Two identical air-driven rotary actuators in a stretch wrapper need a mounting, and one part should serve both.

- Datum: the actuator's shaft axis, in the plane of its foot.
- The foot is 150 x 100, with two M8 screws 124 apart, in line with the axis. They are put in from the actuator's side.
- First place: under a steel deck, beside an opening through which the actuator reaches up. The deck's underside runs parallel to the line of screws, 20 from the axis.
- Second place: on the flat face of an 80 mm wide steel post, 55 from the axis on the opposite side.
- Torque 32 N m either way. The actuator weighs 3.5 kg, and in the second place it carries none of the arm that it turns.
- 80 a year.

The two places ask for steel on opposite sides of the axis, so I use one rectangle and weld a different long edge in each. One edge lies 20 from the axis and meets the deck. The other lies 55 away and meets the post. The plate is therefore 75 x 190.

The 190 leaves 33 beyond each screw and gives a long weld under the deck. The corners on the post's side are rounded to 12, which still leaves a straight edge far wider than the post.

The torque puts 32 / 0.124 = 258 N on each screw. I tap M8 right through 10 mm of mild steel, 1.25 diameters of thread, so no nuts have to be held behind the plate. Laser cutting and two tapped holes are all the work.

CAD program (CadQuery, mm):

```python
"""Film clamp base."""

import cadquery as cq

RAIL_HIGH = 490
DECK_THICK = 5
DECK_TOP = RAIL_HIGH + DECK_THICK
CLAMP_PIVOT = (1015, -50, DECK_TOP - 25)
ACTUATOR_SCREWS = 124
PILLOW_HIGH = 43
WIPER_BRACKET = 12

# hangs under the deck; the wiper's actuator stands on a second one
top, back = CLAMP_PIVOT[2] - RAIL_HIGH, PILLOW_HIGH + WIPER_BRACKET

result = (
    cq.Workplane("XY")
    .box(190, back - top, 10, centered=False)
    .translate((-95, top, -10))
    .edges("|Z and >Y")
    .fillet(12)
    .faces(">Z")
    .workplane(origin=(0, 0, 0))
    .rarray(ACTUATOR_SCREWS, 1, 2, 1)
    .hole(8)
)
```
